Two taper roller bearings carry the elbow of a palletizing robot on a 50 mm shaft, and their inner rings must be held apart so that the pair runs with 0 to 0.05 mm of preload. The backs of the inner rings stand 68 mm to each side of the forearm's middle plane. Each ring is 20 mm wide, and its inner face is about 60 mm across. The bearings' seats in the welded forearm vary by some tenths of a millimetre, and shim rings from 0.1 to 1 mm can be had. An end screw clamps the whole row with 30 kN. The space is greased and sealed, and 82 mm wide round the shaft. Production is 50 a year.

No fixed length can give 0.05 mm of preload when the seats vary by tenths. The sleeve is therefore made short on purpose and shims fill the rest. The rings leave 136 - 40 = 96 mm between them; the sleeve is 95 long, and a pack of about 1 mm is chosen for each forearm.

Its bore of 50.2 mm slides over the shaft without locating on it, because the bearings already do that. The outside is 58 mm, just inside the rings' faces, so it stays clear of cage and rollers.

The wall has 663 mm² of section. Under 30 kN it sees 45 MPa and shortens by about 0.02 mm, nearly half of the preload band. The shims are therefore chosen with the row clamped.

It is turned from C45 tube with both ends square; nothing runs on it, so it needs no grinding.

CAD program (FreeCAD, mm):

```python
"""Elbow sleeve."""

import FreeCAD as App
import Part
from FreeCAD import Vector

LEAD_IN = 1
SHIM = 1
CONE_BACK = 68
TAPER_30210 = dict(bore=50, od=90, t=21.75, b=20, c=17, roller=9.4, angle=16, apex=-128)
COLLAR_WALL = 5


def rims(part, *circles):
    """The round edges about z with these (diameter, z)."""
    return [e for e in part.Edges if isinstance(e.Curve, Part.Circle)
            and any(abs(2 * e.Curve.Radius - d) < 1e-3 and (e.Curve.Center - Vector(0, 0, z)).Length < 1e-3
                    for d, z in circles)]


def collar(inside, outside, length):
    part = Part.makeCylinder(outside / 2, length).cut(Part.makeCylinder(inside / 2, length))
    return part.makeChamfer(LEAD_IN / 2, rims(part, *[(d, z) for d in (inside, outside) for z in (0, length)]))


size = TAPER_30210
backs = 2 * CONE_BACK

result = collar(size["bore"] + 0.2, size["bore"] + 2 * COLLAR_WALL - 2, backs - 2 * size["b"] - SHIM)
Part.show(result)
```
